Needed: a removable cover for the rear of a robot's cable tower. Service staff take it off to reach the harness plugs.

1. The opening is the rear of an upright steel channel, 57 mm wide outside. The length to be covered is 171 mm. The channel's edges and a flat tab at each end lie in one plane.
2. Four M4 threads sit in the tabs. From the lower end of the covered length and the centre line they are at heights of 6.5 and 164 mm, 22.5 mm to each side.
3. It carries no load beyond knocks and hands.
4. Dry indoor use; the outside is painted to match the tower.
5. The lid must not stand out past the channel's sides, where sleeves could catch.
6. Yearly need: 1,000.

Everything the lid bears on lies in one plane, so a flat plate is enough and no bend is needed. I laser cut it from 1.52 mm DC01 sheet.

The plate is 56 × 171 mm, and lies 0.5 mm inside the channel's sides. Both long edges rest on the channel and both ends on the tabs, so the widest unsupported span is only about 54 mm. At that span 1.52 mm sheet resists a hand's push without a stiffening flange.

The four holes are 4.5 mm for M4, which gives 0.25 mm of play all round for the welded tower's errors. In a plate of the channel's full 57 mm, that play would let the lid stand 0.25 mm past one side of the channel, and further if the threads sit off centre, so need 5 would be missed. That is why the plate is 56 mm wide: the 0.5 mm gained at each side covers the play and 0.25 mm of error in the threads, and both long edges still rest on the channel. The corners are rounded 1 mm, and the cut edges are tumbled before painting so that they neither scratch nor shed paint.

The part in CadQuery (millimetres):

```python
"""Tower lid, seen from behind: x from the centre line, y up from the table under the robot, z outward from the face that lies on the channel.

The lid's lower end, from which the brief measures, is at y = 195.
"""

import cadquery as cq

CLEAR = {3: 3.4, 4: 4.5, 5: 5.5, 6: 6.6, 8: 9}
SHEET = 1.52
TOWER_HALF = 28.5
LID_INSET = 0.5  # at each side: the screws' play and the threads' error can't push the lid out past the channel
TOWER_TOP = 366
TOWER_KNEE = 195
LID_SCREWS = [(x, y) for x in (-22.5, 22.5) for y in (201.5, 359)]

lid = (
    cq.Workplane("XY", origin=(0, (TOWER_KNEE + TOWER_TOP) / 2, 0))
    .rect(2 * (TOWER_HALF - LID_INSET), TOWER_TOP - TOWER_KNEE)
    .extrude(SHEET)
    .edges("|Z")
    .fillet(1)
)
screw_holes = cq.Workplane("XY").pushPoints(LID_SCREWS).circle(CLEAR[4] / 2).extrude(SHEET)

result = lid.cut(screw_holes)
```
